- First intermediate shaft in the spur gearing of a robot's wrist; the same shaft serves two axes, so 2,400 a year.
- Two taper bearings, 20 × 42 × 15. Their inner rings rest against the shaft 83 mm apart. Take the first as datum.
- From 0 to 22 mm it carries a wheel, bore 22, hub Ø34, pressed on and secured by a 6 × 6 × 14 key.
- From 55 to 79 mm it drives a wheel with 84 teeth, module 2, 20°, shift −0.3, at 98 mm centre distance.
- Peak torque 87 N m, in both directions.
- Runs in oil. Tooth flanks can't be ground after hardening.

The centre distance leaves 14 teeth for the driving pinion. So small a pinion has a root of only 24.2 mm; as a separate gear on a 20 mm shaft it would keep 2 mm of wall. I therefore hob it into the shaft, with a shift of +0.3 to match the wheel and strengthen the root. It runs from 54 to 80 mm, 1 mm past the wheel on either side.

At peak the teeth push with 87 N m / 0.014 m = 6.2 kN. Between bearings about 98 mm apart that bends the root to roughly 80 MPa, easy for 16MnCr5, which is chosen for its hard case.

The wheel's seat is ground to Ø22.04. The 0.04 mm press holds about 220 N m at a friction of 0.12, so the key is only a safeguard. A Ø24 shoulder stops the wheel at 22 mm. The journals are ground to Ø20.02 and are 13 mm long, 2 mm short of the bearings' outer faces.

CAD program (build123d, mm):

```python
"""Fast shaft."""

import math
from collections import namedtuple
from build123d import *

WAYS = {"+X": (1, 0, 0), "-X": (-1, 0, 0), "+Y": (0, 1, 0), "-Y": (0, -1, 0), "+Z": (0, 0, 1), "-Z": (0, 0, -1)}
Seat = namedtuple("Seat", "places d depth cored above lead island", defaults=(0, 0, 0.8, 0))
Facing = namedtuple("Facing", "way level circles entry band broken", defaults=(None, False))
Round = namedtuple("Round", "outside bore edge leads", defaults=((), 0.5, (0, 0)))
Groove = namedtuple("Groove", "places d width bore")
Gear = namedtuple("Gear", "module teeth z0 z1 shift angle backlash", defaults=(0, 20, 0.1))
Key = namedtuple("Key", "width height length sunk room seat z")


def spot(way, level, u, v):
    """The point at level along an axis, and at u, v on the other two."""
    return {"X": (level, u, v), "Y": (u, level, v), "Z": (u, v, level)}[way[1]]


def facing(point, way, across=None):
    return Plane(point, across or ((0, 1, 0) if abs(way[0]) > 0.99 else (1, 0, 0) if abs(way[0]) < 1e-9 else None), way).location


def on(way, level, points=((0, 0),)):
    return [facing(spot(way, level, *p), WAYS[way]) for p in points]


def polar(radius, angle, centre=(0, 0)):
    return centre[0] + radius * math.cos(math.radians(angle)), centre[1] + radius * math.sin(math.radians(angle))


def wraps(circles):
    """For a belt laid anticlockwise round circles: the angles at which it meets and leaves each."""
    leaves = [math.degrees(math.atan2(b[1] - a[1], b[0] - a[0]) - math.acos((a[2] - b[2]) / math.dist(a[:2], b[:2]))) for a, b in zip(circles, circles[1:] + circles[:1])]
    return [(leaves[k - 1], leaves[k - 1] + (leaves[k] - leaves[k - 1]) % 360) for k in range(len(circles))]


def belt(circles, way="+Z", level=0):
    arcs = [[spot(way, level, *polar(c[2], a, c)) for a in (a0, (a0 + a1) / 2, a1)] for c, (a0, a1) in zip(circles, wraps(circles))]
    return Wire([e for arc, after in zip(arcs, arcs[1:] + arcs[:1]) for e in (Edge.make_three_point_arc(*arc), Edge.make_line(arc[2], after[0]))])


def tip(gear):
    return gear.module * (gear.teeth + 2 + 2 * gear.shift)


def blank(gear):
    return tip(gear), gear.z0, gear.z1


def thinned(*gears):
    return [gear._replace(backlash=BACKLASH * gear.module) for gear in gears]


STOCK = 3  # on cast faces that are machined
EDGE_BREAK = 0.5  # the chamfer on cut edges that a hand meets
TIGHT = 0.04
SNUG = 0.02  # interference of bearing rings and pins
LEAD_ANGLE = 25  # of the cone that leads a shaft into its seal, DIN 3760
BACKLASH = 0.02
PITCH = {3: 0.5, 4: 0.7, 6: 1, 8: 1.25, 10: 1.5, 12: 1.75, 16: 2, 24: 3}
SHAFT_SPAN = 83
JOURNAL = 13
FAST_WHEEL_TEETH, FAST_PINION_TEETH = thinned(Gear(1.5, 90, 4, 18), Gear(2, 14, 54, 80, 0.3))
FAST_BEARING = (20, 42, 15)
FAST_END = FAST_BEARING[0] + SNUG
FAST_SEAT = 22
FAST_SHAFT = Round([(FAST_END, -JOURNAL, 0), (FAST_SEAT + TIGHT, 0, 22), (24, 22, FAST_PINION_TEETH.z0), blank(FAST_PINION_TEETH), (24, FAST_PINION_TEETH.z1, SHAFT_SPAN), (FAST_END, SHAFT_SPAN, SHAFT_SPAN + JOURNAL)], edge=0.3)
FAST_KEY = Key(6, 6, 14, 3.5, 2.8, FAST_SEAT, 11)


def spun(points, at=Location(), radius=0, corners=()):
    """A solid of revolution from (radius, z) points; the corners named by index are rounded."""
    with BuildPart() as part:
        with BuildSketch(Plane.XZ) as outline:
            Polygon(*points, align=None)
            if corners:
                fillet([v for v in outline.vertices() if any(math.dist((v.X, v.Y), points[k]) < 1e-4 for k in corners)], radius)
        revolve(axis=Axis.Z)
    return part.part.solid().moved(at)


def rod(d, z0, z1, at=Location()):
    return Solid.make_cylinder(d / 2, z1 - z0, Plane.XY.offset(z0)).moved(at)


def contour(steps, edge, sign, leads=(0, 0)):
    """(radius, z) along the outside (sign 1) or the bore (sign -1) of a round piece, its square edges chamfered."""
    points = []
    first, last = [(lead, lead / math.tan(math.radians(LEAD_ANGLE))) if lead else (edge, edge) for lead in leads]
    for k, (d, z0, z1) in enumerate(steps):
        before, after = steps[k - 1] if k else None, steps[k + 1] if k + 1 < len(steps) else None
        low = first if not before else (edge, edge) if before[2] == z0 and sign * (d - before[0]) > 2 * edge else (0, 0)
        high = last if not after else (edge, edge) if after[1] == z1 and sign * (d - after[0]) > 2 * edge else (0, 0)
        points += [(d / 2 - sign * low[0], z0), (d / 2, z0 + low[1])] if low[0] else [(d / 2, z0)]
        points += [(d / 2, z1 - high[1]), (d / 2 - sign * high[0], z1)] if high[0] else [(d / 2, z1)]
    return points


def turned(piece):
    inside = contour(piece.bore, piece.edge, -1) if piece.bore else [(0, piece.outside[0][1]), (0, piece.outside[-1][2])]
    return spun(contour(piece.outside, piece.edge, 1, piece.leads) + inside[::-1])


def pitch_of(holes):
    return holes.pitch or PITCH[holes.d]


def drilled(holes):
    """Diameter and full depth of the drill that opens a hole."""
    d = {"tap": round(holes.d - (holes.pitch or PITCH.get(holes.d, 0)) + 0.001, 1), "clear": holes.d}.get(holes.kind, round(holes.d - (0.2 if holes.d < 13 else 0.5), 1))
    return d, holes.depth + (1 if holes.through else 2 * pitch_of(holes) if holes.kind == "tap" else 1 if holes.kind == "ream" else 0)


def cutters(feature):
    """What a machined feature takes away."""
    if isinstance(feature, Facing):
        way, level, circles = feature[:3]
        if len(circles) == 1:
            return [rod(2 * circles[0][2], 0, STOCK + 1, on(way, level, [circles[0][:2]])[0])]
        return [Solid.extrude(Face(belt(circles, way, level)), Vector(WAYS[way]) * (STOCK + 1))]
    if isinstance(feature, Groove):
        return [rod(feature.d, 0, feature.width, place) for place in feature.places]
    r = feature.d / 2
    if isinstance(feature, Seat):
        lead, core, top = feature.lead, feature.island / 2, feature.above + 0.5
        wall = [(r, -lead), (r + lead + top, top)] if lead and not core else [(r, top)]
        middle = [(core - lead - top, top), (core, -lead)] if core else [(0, top)]
        points = [(core, -feature.depth), (r, -feature.depth), *wall, *middle]
    else:
        d, depth = drilled(feature)
        if feature.through:
            points = [(0, -depth), (r, -depth)]
        else:
            points = [(0, -depth - d / 2 * math.tan(math.radians(31 if feature.kind == "pin" else 20))), (d / 2, -depth)]
            points += [(d / 2, -feature.depth)] * (depth > feature.depth) + [(r, -feature.depth)] * (r > d / 2)
        points += [(r, 0), (feature.sink[0] / 2, 0), (feature.sink[0] / 2, feature.sink[1]), (0, feature.sink[1])] if feature.sink else [(r, 1), (0, 1)]
    tool = spun(points)
    return [tool.moved(place) for place in feature.places]


def faced_rims(piece, cut):
    """The outer wires of the faces that a facing leaves."""
    axis = Axis(spot(cut.way, cut.level, 0, 0), WAYS[cut.way])
    return [face.outer_wire() for face in piece.faces().filter_by(GeomType.PLANE).filter_by(axis).filter_by_position(axis, -0.01, 0.01)]


def machine(*features):
    if features:
        add([tool for feature in features for tool in cutters(feature)], mode=Mode.SUBTRACT)
    for feature in features:
        if isinstance(feature, Facing) and feature.broken:
            chamfer([edge for rim in faced_rims(solid(), feature) for edge in rim.edges()], EDGE_BREAK)


def hollow(*rooms):
    for room in rooms:
        add(room, mode=Mode.SUBTRACT)


def toothed_rim(gear):
    """Involute teeth on a thin rim, one of them on +x; each flank is drawn in arcs."""
    m, count, angle = gear.module, gear.teeth, math.radians(gear.angle)
    base, top = m * count / 2 * math.cos(angle), tip(gear) / 2
    root = top - 2.25 * m
    involute = lambda a: math.tan(a) - a
    half = lambda r: math.degrees((math.pi / 2 + 2 * gear.shift * math.tan(angle) - gear.backlash / m) / count + involute(angle) - involute(math.acos(min(base / r, 1))))
    start = max(base, root)
    arcs = [[start + (top - start) * f for f in arc] for arc in ([(0, 0.12, 0.3), (0.3, 0.65, 1)] if count < 40 else [(0, 0.5, 1)])]
    edges = []
    for k in range(count):
        middle = 360 * k / count
        for side in (-1, 1):
            edges += [Edge.make_three_point_arc(*[polar(r, middle + side * half(r)) for r in arc]) for arc in arcs]
            if root < start:
                edges.append(Edge.make_line(polar(root, middle + side * half(start)), polar(start, middle + side * half(start))))
        edges.append(Edge.make_line(polar(top, middle - half(top)), polar(top, middle + half(top))))
        edges.append(Edge.make_line(polar(root, middle + half(start)), polar(root, middle + 360 / count - half(start))))
    return Solid.extrude(Face(Wire(edges), [Wire.make_circle(root - 2)]), (0, 0, gear.z1 - gear.z0)).moved(Pos(0, 0, gear.z0))


def round_piece(profile, *features, rooms=(), teeth=None):
    with BuildPart() as piece:
        add(turned(profile._replace(outside=[(d - 4.6 * teeth.module if teeth and d == tip(teeth) else d, z0, z1) for d, z0, z1 in profile.outside])))
        machine(*features)
        hollow(*rooms)
        if teeth:
            add(toothed_rim(teeth), clean=False)
    return piece.part


def key_seat(key):
    return facing((key.seat / 2 - key.sunk, 0, key.z), WAYS["+X"], WAYS["+Z"])


def make_key(size):
    with BuildPart() as key:
        with BuildSketch():
            SlotOverall(size.length, size.width)
        extrude(amount=size.height)
    return key.part


profile = FAST_SHAFT
teeth = FAST_PINION_TEETH
key = FAST_KEY

result = round_piece(profile, rooms=[make_key(key).moved(key_seat(key))], teeth=teeth)
```
